A kettle has a level window in its curved steel wall, and this part keeps the water in. All outlines are upright ovals with 78.5 mm between their end centres; only widths are given. Depths count inward from the sunk seat on which the window rests.

- Wall: round about the kettle's upright axis; heights are above the table, with the kettle on its base. Its outside has a radius of 80 mm at height 25, where it leans in by 3.2°. From there it curves further in, through 4.4° at a radius of 1855 mm, then through 16.3° at 202 mm. The window's middle is at height 129, and the seat lies 2 mm inside the wall's outside.
- Steel: seat follows the wall's curve and is 29 mm wide inside its rounded edge; 0.5 thick, with an opening 22.4 wide.
- Pane: flange 29.2 wide, its underside 1.5 mm outside the seat; neck 20.8 wide through the opening, narrowing inward by 1° a side.
- Retaining ring inside: recess 22.8 wide, from depth 0.5 to 1.5. It is joined to the neck and holds the squeeze for life, so the pull on it should stay low.
- Boiling water at a head of up to 90 mm; descaler.
- The neck must not touch the steel's edge.
- 200,000 needed yearly.

Silicone stands boiling water and descaler and keeps its spring; I choose 40 Shore A and compression moulding. The water is drunk, so it must be a food-contact grade, post-cured to drive out what would taint it.

The section is an L. A 0.7 mm web, 27.6 mm wide outside, lies on the seat. On it stands a rib 1 mm wide, between ovals of 23 and 25 mm, to a total height of 2 mm. The pane leaves 1.5 mm, so the rib is squeezed by 0.5 / 2 = 25%.

Only the rib is squeezed. The whole band from the opening to the seal's edge is 2.6 mm wide, and loading all of it would pull at least 2.6 times as hard on the ring. The free web on either side gives the rubber room to bulge.

The L's other leg is a sleeve 0.8 mm thick that passes through the opening to a depth of 1.3 mm. It keeps neck and steel apart and ends 0.2 mm short of the recess's floor.

CAD program (CadQuery, mm):

```python
"""Window seal. L section of silicone, 40 Shore A; only its narrow rib is squeezed, which keeps the pull on the pane low.

Drawn in its place on the kettle: Z is the kettle's axis, up from the table, and the window faces -Y.
Offsets count outward from the wall's outside, so the seat is at -2.
"""

from math import cos, radians, sin, tan
import cadquery as cq

DRAFT = 1
SHELL_R, SHELL_Z, LEAN = 80, 25, 3.2
SIDE = ((SHELL_R, SHELL_Z), 90 + LEAN, ((1855, 4.4), (202, 16.3), (6, 66.1)))
WINDOW_Z = 129
WINDOW_RUN = 78.5
SEAL_W = 27.6
NECK_W = 20.8
SILL, HOLE_W = -2, 22.4  # the sunk seat's offset and the opening's width
SEAL_T = 2
SEAL_WEB = 0.7
SEAL_RIB = (23, 25)
SLEEVE = 1.3


def contour(start, heading, steps, off=0):
    """Tangent arcs, moved off to the right of their way: the start, then the middle and end of each."""
    way = radians(heading)
    r, z = start[0] + off * sin(way), start[1] - off * cos(way)
    points = [(r, z)]
    for size, turn in steps:
        radius = size + off
        centre_r, centre_z = r - radius * sin(way), z + radius * cos(way)
        for angle in (way + radians(turn) / 2, way + radians(turn)):
            r, z = centre_r + radius * sin(angle), centre_z - radius * cos(angle)
            points.append((r, z))
        way += radians(turn)
    return points


def layer(inner, outer):
    """The solid of revolution between two offsets of the side."""
    up = contour(*SIDE, outer)
    down = contour(*SIDE, inner)[::-1]
    profile = cq.Workplane("YZ").moveTo(*up[0])
    for middle, end in zip(up[1::2], up[2::2]):
        profile = profile.threePointArc(middle, end)
    profile = profile.lineTo(*down[0])
    for middle, end in zip(down[1::2], down[2::2]):
        profile = profile.threePointArc(middle, end)
    return profile.close().revolve(360, (0, 0), (0, 1))


def oval(width, draft=0):
    """A prism of the window's outline, which has that width at the shell and narrows into the jug."""
    width += 32 * tan(radians(draft))
    return (
        cq.Workplane("ZX", origin=(0, -(SHELL_R + 5), WINDOW_Z))
        .slot2D(WINDOW_RUN + width, width)
        .extrude(40, taper=draft)
    )


web = layer(SILL, SILL + SEAL_WEB).intersect(oval(SEAL_W))
rib = (
    layer(SILL + SEAL_WEB / 2, SILL + SEAL_T)
    .intersect(oval(SEAL_RIB[1]))
    .cut(oval(SEAL_RIB[0]))
)
sleeve = layer(SILL - SLEEVE, SILL + SEAL_WEB / 2).intersect(oval(HOLE_W))

result = web.union(rib).union(sleeve).cut(oval(NECK_W, DRAFT))
```
